A servo motor turns the base joint of a robot arm through this pinion, which drives a gear of 94 teeth, module 3 and 20° pressure angle at a centre distance of 198 mm. Measured from the motor's flange face, that gear's teeth lie 69 to 97 mm away; the motor's 32 mm shaft has a shoulder at 9 mm and ends at 62 mm, with an M12 thread in its end and a key 10 wide, 45 long and 3.1 proud. The motor gives 34 Nm, 90 Nm at peak, reverses constantly and runs at up to 4,000 rpm in oil. The pinion goes in with the motor through a bore of 130 mm, into a well 134 mm wide and 106 mm deep. An 81:1 reducer follows the gear pair. We need 1,500 a year.

The centre distance settles the teeth: 2 × 198 / 3 − 94 = 38. The tip diameter is then 120, which passes the 130 bore.

The mating gear lies wholly beyond the end of the shaft. So the pinion has a 62 mm hub, 57 long, that reaches back to the shaft's shoulder, and 30 mm of teeth that overhang the shaft. A recess of 46 × 33 under the teeth takes the end disc and screw. Its floor lies 1 mm past the shaft end, so the disc clamps the pinion and not the shaft.

At peak the teeth carry 90 / 0.057 = 1.6 kN on 27 mm of shared width, about 50 MPa at the root. The key carries 5.6 kN on 3.1 × 45, or 40 MPa. Constant reversing at speed calls for 16MnCr5, hobbed, case hardened and ground. Each tooth gap is 0.15 wide of nominal; the reducer behind divides that play by 81.

CAD program (CadQuery, mm):

```python
"""Axis 1 pinion. z = 0 is its free end, 96 from the motor's flange face, and z runs toward the motor."""

import math
import cadquery as cq


def polar(r, angle):
    return (r * math.cos(math.radians(angle)), r * math.sin(math.radians(angle)))


def spur(module, teeth, backlash):
    """Involute teeth of 20 degrees, with a gap on +x."""
    pitch = module * teeth / 2
    base, tip, root = pitch * math.cos(math.radians(20)), pitch + module, pitch - 1.25 * module

    def involute(r):
        a = math.acos(base / r)
        return math.degrees(math.tan(a) - a)

    def half_gap(r):
        return math.degrees((math.pi + 2 * backlash) * module / 4 / pitch) + involute(r) - involute(pitch)

    low = max(base * 1.001, pitch - 0.85 * module)
    flank = [(r, half_gap(r)) for r in (low, (low + tip) / 2 - 0.1 * module, tip)]
    fillet = [(root, math.degrees(0.22 * module / root)),
              (root + 0.15 * module, math.degrees((0.43 + 0.5 / teeth) * module / (root + 0.15 * module))), flank[0]]

    outline = cq.Workplane("XY").moveTo(*polar(tip, -flank[2][1]))
    for k in range(teeth):
        gap = 360 * k / teeth
        # down one flank, across the root, up the other flank and over the tip
        outline = (
            outline
            .threePointArc(polar(flank[1][0], gap - flank[1][1]), polar(low, gap - flank[0][1]))
            .threePointArc(polar(fillet[1][0], gap - fillet[1][1]), polar(root, gap - fillet[0][1]))
            .lineTo(*polar(root, gap + fillet[0][1]))
            .threePointArc(polar(fillet[1][0], gap + fillet[1][1]), polar(low, gap + flank[0][1]))
            .threePointArc(polar(flank[1][0], gap + flank[1][1]), polar(tip, gap + flank[2][1]))
            .threePointArc(polar(tip, gap + 180 / teeth), polar(tip, gap + 360 / teeth - flank[2][1]))
        )
    return outline.close()


KEY = (10, 3.3)  # width, depth in the hub; for shaft diameter 32, to DIN 6885
BACKLASH = 0.05
MODULE = 3
PINION1_TEETH = 38

width = 30
bore = 32  # the motor's shaft
hub = (62, 57)  # diameter, length
seat = (46, 33)  # a recess in the face at z = 0: diameter, depth
length = width + hub[1]

teeth = spur(MODULE, PINION1_TEETH, BACKLASH).extrude(width)
boss = cq.Workplane("XY").circle(hub[0] / 2).extrude(length).faces(">Z").edges().chamfer(1)

# The seat and the bore, with their 0.5 chamfers
hollow = (
    cq.Workplane("XZ")
    .polyline([
        (0, 0),
        (seat[0] / 2 + 0.5, 0),
        (seat[0] / 2, 0.5),
        (seat[0] / 2, seat[1]),
        (bore / 2, seat[1]),
        (bore / 2, length - 0.5),
        (bore / 2 + 0.5, length),
        (0, length),
    ])
    .close()
    .revolve(360, (0, 0), (0, 1))
)

keyway = (
    cq.Workplane("XY", origin=(0, 0, -1))
    .box(bore / 2 + KEY[1], KEY[0], length + 2, centered=(False, True, False))
)

result = teeth.union(boss).cut(hollow).cut(keyway)
```
